A toy-sized robot car hangs each of its gearmotors from an acrylic deck by one small mount. Measure from the midpoint between the gearbox's two bolts.

1. The bolts are M3 x 25, one 8.75 mm above and one 8.75 mm below that point. They come from the wheel side through 18.8 mm of gearbox.
2. The deck's underside is 11.5 mm up. Two M3 x 10 screws come down through its 5 mm, in 3.2 mm holes 4 mm ahead and 4 mm behind, 2.5 mm inboard of the gearbox's face.
3. The deck also has a blind hole, 3 mm wide and 2.4 mm deep, 10.5 mm ahead.
4. A motor strap starts 8 mm behind and must hook on with the mount in place.
5. The wheel may be pushed up with 30 N, 20.6 mm ahead, and 34.75 mm outboard of the gearbox's face.
6. The wheel must point straight within 1 degree.

Yearly need: 20,000.

Past a 5 mm block the bolts have 1.2 mm left, too little for a nut, so the mount itself has to hold the threads. The wheel load also makes it pry: 30 N × 34.75 mm over a 2.5 mm lever pulls about 420 N on the two deck screws together. As the wheel is 20.6 mm ahead, they may share it unevenly, but aluminium holds even all of it in one screw's 5 mm of thread.

The block is sawn from flat bar, 5 mm thick, 20 mm long and 23 mm high. The bolts reach 6.2 mm past the gearbox, so they fill the cross threads. The two threads from above pass either side of the upper bolt with 1 mm of metal between.

Milling the top down leaves a 2.9 mm peg, 2 mm high, for the deck's blind hole. Its play of 0.05 mm and the screws' 0.1 mm, over 14.5 mm, allow 0.6 degrees of toe. The rear end stops 7 mm behind the bolts, 1 mm short of the strap.

CAD program (FreeCAD, mm):

```python
"""Motor mount. Tapped across for the gearbox's two bolts, and from above for two screws; its peg stands in the deck's underside."""

import FreeCAD as App
import Part
from FreeCAD import Vector

M3 = 3
M3_CORE = 2.5
LEAD = 0.3  # the peg's lead-in chamfer
BOLT_PITCH = 17.5
MOUNT_T = 5
MOUNT_Y = (-13, 7)
MOUNT_H = 23
MOUNT_SCREW_PITCH = 8
MOUNT_PEG_Y = -10.5
MOUNT_PEG_D = 2.9
MOUNT_PEG_H = 2
THREAD_DEPTH = 7.5
DRILL_DEPTH = 9.5

DOWN = Vector(0, 0, -1)


def drilled(d, depth, mouth):
    """A blind hole with the drill's point."""
    end = mouth + DOWN * depth
    return [Part.makeCylinder(d / 2, depth, mouth, DOWN), Part.makeCone(d / 2, 0.005, 0.3 * d, end, DOWN)]


def blind_thread(mouth):
    """An M3 hole down from the mouth, with its drilled end."""
    return [Part.makeCylinder(M3 / 2, THREAD_DEPTH, mouth, DOWN), *drilled(M3_CORE, DRILL_DEPTH, mouth)]


part = Part.makeBox(MOUNT_T, MOUNT_Y[1] - MOUNT_Y[0], MOUNT_H, Vector(-MOUNT_T / 2, MOUNT_Y[0], -MOUNT_H / 2))

peg = Part.makeCylinder(MOUNT_PEG_D / 2, MOUNT_PEG_H, Vector(0, MOUNT_PEG_Y, MOUNT_H / 2))
peg_top = MOUNT_H / 2 + MOUNT_PEG_H
peg = peg.makeChamfer(LEAD, [e for e in peg.Edges if abs(e.CenterOfMass.z - peg_top) < 1e-4])
part = part.fuse(peg)

for z in (-BOLT_PITCH / 2, BOLT_PITCH / 2):
    part = part.cut(Part.makeCylinder(M3 / 2, MOUNT_T, Vector(-MOUNT_T / 2, 0, z), Vector(1, 0, 0)))

for side in (-1, 1):
    for tool in blind_thread(Vector(0, side * MOUNT_SCREW_PITCH / 2, MOUNT_H / 2)):
        part = part.cut(tool)

result = part
Part.show(result)
```
